- Seals a plastic lead cap to the flat painted top of a small servo motor, IP67, 20,000 a year.
- Datum: the cap's middle.
- Cap's rim: 26 × 28 mm outside, each corner notched by 5.4 × 5.4 mm, wall 1.6 mm.
- Screw feet, 4.4 mm across, stand in the notches at (±10.5, ±11). They hold the rim 0.8 mm off the motor.
- The motor's flat top ends at x = 12.36, at the rounded edge of a flute; the rim and the gasket reach 0.64 mm past it.
- Inside the rim these must stay free: a 6 mm earth contact face at (7.6, 3), and a socket that covers x = ±5.1, y = -11.5 to -8.7.

The gap is fixed at 0.8 mm by the cap's feet, so 1 mm NBR sheet gives a 20 % squeeze. A flat ring of this kind is cut on a steel-rule die.

The outside follows the cap's rim, notches included, so the screws stay outside the seal and the feet touch metal, not rubber.

The web is 2.4 mm wide all round. That covers the 1.6 mm wall with 0.8 mm to spare for a gasket laid a little off. It can't be wider: the earth contact face reaches 10.6 mm from the middle, just where the window's edge lies, and the socket has 0.1 mm to the window at its ends. Rubber under the earth lug would spoil the contact.

The +x side is the seal's weakest. The wall there runs from x = 11.4 to 13, but the flat ends at 12.36, so only 0.96 mm of the wall's 1.6 mm squeezes rubber against flat metal. That still seals: water 1 m deep presses with 0.01 MPa, and NBR squeezed by 20 % with several tenths of a MPa. But the cap mustn't be moved further toward +x.

The part in FreeCAD (millimetres):

```python
"""F40 power gasket."""

import FreeCAD as App
import Part
from FreeCAD import Vector

POWER_CAP_LENGTH = 28
CAP_INSET = (2.5, 3)  # the power cap's screws from its sides and its ends; their holes keep clear of the housing's bore and O-ring groove
GASKET_T = 1
POWER_GASKET_WEB = 2.4

cap_width = 26


def polygon(points):
    """A face through points (u, v)."""
    corners = [Vector(u, v, 0) for u, v in points]
    return Part.Face(Part.makePolygon(corners + corners[:1]))


def cross(x, y, notch):
    """A rectangle of half sizes x, y with its corners notched."""
    quarter = [(x, y - notch), (x - notch, y - notch), (x - notch, y)]
    half = quarter + [(-u, v) for u, v in quarter[::-1]]
    return half + [(-u, -v) for u, v in half]


CAP_NOTCH = CAP_INSET[1] + 2.4


def power_gasket_outlines():
    x, y = cap_width / 2, POWER_CAP_LENGTH / 2
    return cross(x, y, CAP_NOTCH), cross(x - POWER_GASKET_WEB, y - POWER_GASKET_WEB, CAP_NOTCH)


def gasket(outside, window):
    thickness = Vector(0, 0, GASKET_T)
    return polygon(outside).extrude(thickness).cut(polygon(window).extrude(thickness))


result = gasket(*power_gasket_outlines())
Part.show(result)
```
